Two of these go into every burette, 4,000 a year. Each is the seat on which a 4 mm glass ball closes, and it also seals a valve body against the pump's block.

Take the floor of the block's port as zero. The port is 9 mm across there, with a 3 mm passage in the floor. The valve body is screwed in towards it; its flat nose, 8.8 mm across, stops at 1.5 mm and clamps you. The nose has a 5.8 mm bore, free for 2.7 mm. Seat, spring and ball are put into the body first and must stay there while it is handled.

With the valve shut the ball's centre belongs at 5.1 mm, where its spring presses with 0.19 N. Liquid comes from the passage and lifts the ball. Expect dilute acid and alkali, ethanol, and steam at 121 °C.

The seat must hold a press fit and a sealing edge after steaming. PCTFE bears the reagents and creeps less than PTFE, so I turn it from rod; it is round all over and needs no second operation.

A flange 8.8 mm across and 1.5 mm thick fills the gap between nose and port floor, and seals on both faces as the body is tightened. The spigot is 5.9 mm across for a 5.8 mm bore. That 0.1 mm keeps spring and ball captive in the hand. It is 2.5 mm long, inside the 2.7 mm allowed, with a small lead-in at its end.

The bore is 2.5 mm and opens in a 45° cone to 3.5 mm. A 4 mm ball touches such a cone on a circle of 4 / √2 = 2.8 mm, well within it, and its centre then lies at 5.1 mm.

The model, in build123d:

```python
"""Valve seat."""

from build123d import *

TIGHT = 0.1
NOSE_D = 8.8
CHAMBER_D = 5.8
SEAT_H, SEAT_IN, SEAT_BORE, SEAT_CONE = 1.5, 2.5, 2.5, 0.5


def outline(points, plane=Plane.XY):
    """A polygon; a third number rounds that corner."""
    with BuildSketch(plane) as sketch:
        Polygon(*[p[:2] for p in points], align=None)
        for x, y, radius in (p for p in points if len(p) == 3):
            fillet(sketch.vertices().sort_by_distance((x, y, 0))[0], radius)
    return sketch.sketch


def revolved(profile):
    """A profile of (radius, height) turned about z."""
    with BuildPart() as body:
        revolve(outline(profile, Plane.XZ), Axis.Z)
    return body.part


SEAT_R, SEAT_L = (CHAMBER_D + TIGHT) / 2, SEAT_H + SEAT_IN
SEAT_OUT = [(SEAT_R - 0.2, SEAT_L), (SEAT_R, SEAT_L - 0.5), (SEAT_R, SEAT_H), (NOSE_D / 2, SEAT_H), (NOSE_D / 2, 0)]

with BuildPart() as seat:
    add(revolved([*SEAT_OUT, (SEAT_BORE / 2, 0), (SEAT_BORE / 2, SEAT_L - SEAT_CONE), (SEAT_BORE / 2 + SEAT_CONE, SEAT_L)]))

result = seat.part
```
